We need a plate for each end of the robot's table units, 1,200 a year. It closes the end and holds a loose cover strip at the right height over an open channel. Heights count from the channel's underside, widths from its middle. The channel is 116 mm wide with walls up to 36 mm, and has M4 threads at ±48.5 mm, 29 mm up. The cover, also 116 mm wide, lies from 43 to 50 mm, with M3 threads at ±53.5 mm, 46.3 mm up. Arms of a moving slide run through the gap between them and need the cover to stay within 1 mm of its height. The surrounding deck is at 22 mm. Walls of the base rise to the same height, 6 mm beyond each end of the channel. Each plate bears half of a 0.5 kg cover, in a workshop with flux fume.

This is a flat part with four holes, so it is laser-cut from 6061 plate, drilled, tumbled and anodised. No bend is needed, since both neighbours end in one plane.

It is 116 mm wide and reaches the cover's top at 50 mm. The lower edge is at 23 mm, 1 mm above deck and walls. An edge below the deck would show no slit, but the foot of a 6 mm plate would then stand in a 6 mm gap between channel and wall, with no play, so a slightly thick plate or long channel would keep it from going in. This plate covers the gap from above and leaves a slit of 1 mm over the wall. Play in the M4 holes can take 0.25 × 58 / 48.5 = 0.3 mm of it, which leaves 0.7 mm for errors in the heights of wall and channel. The lower corners are square, since a 2 mm radius would open the slit to 3 mm there. The upper corners have a 2 mm radius.

Clearance holes are 4.5 mm for the M4 screws and 3.4 mm for the M3. The play in the holes lets the cover drop by 0.25 + 0.2 = 0.45 mm. If plate and cover also tilt, one edge drops by 0.25 × 58 / 48.5 + 0.2 × 58 / 53.5 = 0.52 mm. That is about half of the 1 mm allowed, so neither dowels nor reamed holes are needed. About 2.5 N of cover weight does not decide the thickness. At 6 mm the plate is stiffer than the load asks.

CAD program (build123d, mm):

```python
"""Y end plate."""

from build123d import *

def pm(half, middle=0):
    """The two places that lie half to each side of a middle."""
    return (middle - half, middle + half)


def grid(firsts, seconds):
    return [(a, b) for a in firsts for b in seconds]


CLEARANCE = {2: 2.4, 3: 3.4, 4: 4.5, 5: 5.5, 6: 6.6, 8: 9}
COUNTERBORE = {3: 6, 4: 8, 5: 9.5, 6: 10.5, 8: 14}
BASE_Z = 20
BASE_H = 112
DECK_Z = BASE_Z + BASE_H
CROSS_H = 90
COVER_TOP = 50
Y_Z = BASE_Z + CROSS_H
Y_HALF = 58
Y_END_T = 6
Y_END_GAP = 1  # the plate ends so far above the base's walls
Y_PORTS, Y_COVER_PORTS = grid(pm(48.5), [29]), grid(pm(53.5), [46.3])
CUT = Mode.SUBTRACT
BELOW = (Align.CENTER, Align.CENTER, Align.MAX)


def direction(way):
    return Vector([int(way[0] + "1") * (axis == way[1]) for axis in "xyz"])


def on(way, level, points=((0, 0),)):
    """Spots on a face that looks along way ("+z", "-y", ...); points give the two other coordinates."""
    k = "xyz".index(way[1])
    across = (0, 1, 0) if k == 0 else (1, 0, 0)
    return [Plane((*p[:k], level, *p[k:]), across, direction(way)).location for p in points]


def block(xs, ys, zs, mode=Mode.ADD):
    with Locations((min(xs), min(ys), min(zs))):
        Box(*(abs(b - a) for a, b in (xs, ys, zs)), align=Align.MIN, mode=mode)


def holes(spots, d, depth, lead=0):
    with Locations(spots):
        Cylinder(d / 2, depth, align=BELOW, mode=CUT)
        if lead:
            Cone(d / 2, d / 2 + lead, lead, align=BELOW, mode=CUT)


def screw_holes(spots, m, depth, sink=0):
    """Clearance holes, with a counterbore for a cap screw if sink is given."""
    holes(spots, CLEARANCE[m], depth)
    if sink:
        holes(spots, COUNTERBORE[m], sink)


with BuildPart() as plate:
    block(pm(Y_HALF), (0, Y_END_T), (DECK_Z - Y_Z + Y_END_GAP, COVER_TOP))
    fillet(plate.edges().filter_by(Axis.Y).group_by(Axis.Z)[-1], 2)  # the lower corners stay square over the gap
    screw_holes(on("-y", 0, Y_PORTS), 4, Y_END_T)
    screw_holes(on("-y", 0, Y_COVER_PORTS), 3, Y_END_T)

result = plate.part
```
